- Rinses a bundle of probes: fresh water enters low, and used water runs off by itself at a higher level.
- Stands in a pocket 50.4 mm across and 21 mm deep. Datum: the well's foot and axis.
- The bundle reaches 14.5 mm from the axis. Its tips stop 14 mm above the foot when rinsing and can go down to 8 mm. They travel sideways 76 mm above the foot.
- Inlet: a PP barb with a 6 mm shank and an 8 mm collar. It drops into a slot on the pocket's left, 8.4 mm wide, whose floor is 11.8 mm above the foot.
- Outlet: a PP barb with a 12 mm shank, 8 mm bore and 14 mm collar, also on the left, above the pocket.
- Both barbs have shanks 5 mm long and must never leak.
- Chlorinated water. One per machine, 30 machines a year.

Polypropylene stands the water and lets the PP barbs be welded in, so no seal can age. At 30 a year the pot is turned from bar, and its two side holes are drilled in a jig.

The outside is 50 mm, a sliding fit in the pocket. A 40 mm bore leaves 5.5 mm round the probes and a 5 mm wall, just the length of the barbs' shanks. The floor is 4 mm, so the lowest tip still stays 4 mm above it.

The 6 mm inlet hole lies 16 mm up, where the collar rests 0.2 mm above its slot's floor. The 12 mm outlet hole lies 40 mm up. Water then stands 36 mm above the foot, at the lower edge of the outlet's bore, and covers the tips by 22 mm.

A height of 60 mm holds back splashes and passes 16 mm under the travelling probes. Small chamfers ease the rim and foot.

The model, in CadQuery:

```python
"""Rinse well."""

import cadquery as cq

WELL_D = 50
WELL_BORE = 40
WELL_H = 60
WELL_FLOOR = 4
WELL_EDGES = (1, 0.5)
INLET_H = 16
OVERFLOW_H = 40
INLET_SPIGOT, DRAIN_SPIGOT = (6, 2), (12, 8)  # shank, bore

ports = [(INLET_H, INLET_SPIGOT[0]), (OVERFLOW_H, DRAIN_SPIGOT[0])]

pot = (
    cq.Workplane("XY")
    .circle(WELL_D / 2)
    .extrude(WELL_H)
    .faces(">Z")
    .workplane()
    .hole(WELL_BORE, WELL_H - WELL_FLOOR)
)
pot = pot.faces("<Z[1]").edges().fillet(0.4)
pot = pot.faces(">Z").edges().chamfer(WELL_EDGES[0])
pot = pot.faces("<Z").edges().chamfer(WELL_EDGES[1])
for height, d in ports:
    pot = pot.cut(
        cq.Workplane("YZ").center(0, height).circle(d / 2).extrude(-WELL_D)
    )

result = pot
```
